Stray laser light must not escape past the arms of a lift-up hood. Design the seal under one arm; 80 are needed a year, one for each side of 40 machines.

Measure from the centre of the machine's curved front, with angles up from the horizontal. The shut arm is an 8 mm plate whose inner edge is an arc of 898 mm radius, from 7.1 to 35.4 degrees. Its lower end runs straight outward to 938 mm, 6 to 9 mm above the lip along the hood's bottom edge. From 35.4 degrees up, another seal carries on. A flat steel rib stands 1 mm outside the arm's outer face and reaches inward to 860 mm radius. Switch cases on the rib begin at 893.2 mm, so the seal must end short of them.

The hood rests elsewhere, and this seal must barely resist it. The arm lifts away at each opening. Room air, some solder fume.

Light can pass through the 1 mm gap between arm and rib, so the seal sits on the rib and closes the gap from inside, under the arm's edge. Foam yields with little force, which the hood needs.

The strip is an arc from 893.5 to 899.5 mm radius. The arm's edge at 898 mm presses 1.5 mm into its 6 mm width, and the inner side lies 0.3 mm clear of the switch cases while the hood is open. Only the rib holds the foam, so the shut arm can push it lightly against them. It starts at 6.6 degrees, half a degree below the arm, so that the lower corner of the arm's edge is covered too. With the strip alone, the rest of the arm's end would be open: out to 938 mm, light would pass under it, through the 6 to 9 mm above the hood's lip, into the 1 mm gap.

So the strip's lower end widens into a flap on the rib, 1.6 mm thick, which fills the 1 mm gap itself. Foam as thick as the strip would stand in the lip's way there as the hood opens. The flap reaches out to 939 mm, halfway across the edge of the hood's 2 mm skin, and up to 7.5 degrees, 6 mm past the arm's end. Arm, skin and lip each press 0.6 mm into it, so light that comes in under the arm's end stops at foam. The flap's foot presses 0.5 mm on the seal under the lip; otherwise light would get under it and out through the 1 mm between the lip's end and the rib. The hood's edges rub over the flap at each opening, so I give it no more squeeze, and it is the first place to look for wear.

I cut it by laser from black foam in two layers, already curved, and glue them together: 1.6 mm sheet for strip and flap, 6.4 mm for the strip alone. A straight strip would take the curve too, as bending it edgewise strains its edges by only 3/896.5, or 0.3%; but one cut curved needs no holding to its radius while it is glued. Glued to the rib by its thin layer, it lies under 7 of the arm's 8 mm. The flap gives the seal a left and a right hand, 40 of each a year; the same two layers make either, stacked the other way round.

The model, in FreeCAD:

```python
"""Side seal, left hand; the right is its mirror image. The centre of the curved front is at y = 940, z = 720, and angles rise from the -y side; x runs from the rib through the foam's 8 mm."""

import math
import FreeCAD as App
import Part
from FreeCAD import Vector

FRONT_RADIUS = 940
FRONT_SPRING = 720


def on_front(angle, depth=0):
    """The point, at x = 0, so many degrees up the curved front and so deep under it."""
    radius = FRONT_RADIUS - depth
    a = math.radians(angle)
    return Vector(0, FRONT_RADIUS - radius * math.cos(a), FRONT_SPRING + radius * math.sin(a))


def front_band(angles, depths):
    """A face of the sector between two angles and two depths of the curved front."""
    low, high = angles
    middle = (low + high) / 2
    outer, inner = depths
    edges = [
        Part.Arc(on_front(low, outer), on_front(middle, outer), on_front(high, outer)).toShape(),
        Part.LineSegment(on_front(high, outer), on_front(high, inner)).toShape(),
        Part.Arc(on_front(high, inner), on_front(middle, inner), on_front(low, inner)).toShape(),
        Part.LineSegment(on_front(low, inner), on_front(low, outer)).toShape(),
    ]
    return Part.Face(Part.Wire(edges))


ARM = 8
ARM_ANGLES = (7.1, 35.4, 51.6)
ARM_DEEP = 42
SIDE_SEAL_START = 6.6
SIDE_SEAL_DEPTHS = (ARM_DEEP - 1.5, ARM_DEEP + 4.5)
FLAP = 1.6  # thickness of the flap that fills the 1 mm gap at the arm's end
FLAP_TOP = 7.5  # degrees: 6 mm past the arm's end
FLAP_FOOT = 824.5  # z: 0.5 mm into the seal under the hood's lip


def corner_flap():
    """The outline of the flap, from inside the strip out to the hood's skin; its cut corner follows the lip's bend."""
    points = [
        Vector(0, 10.3, FLAP_FOOT),
        Vector(0, 48, FLAP_FOOT),
        on_front(FLAP_TOP, ARM_DEEP),
        on_front(FLAP_TOP, 1),
        Vector(0, 7.3, 829),
    ]
    return Part.Face(Part.makePolygon(points + points[:1]))


seal = front_band((SIDE_SEAL_START, ARM_ANGLES[1]), SIDE_SEAL_DEPTHS).extrude(Vector(ARM, 0, 0))
flap = corner_flap().extrude(Vector(FLAP, 0, 0))

result = seal.fuse(flap).removeSplitter()
Part.show(result)
```
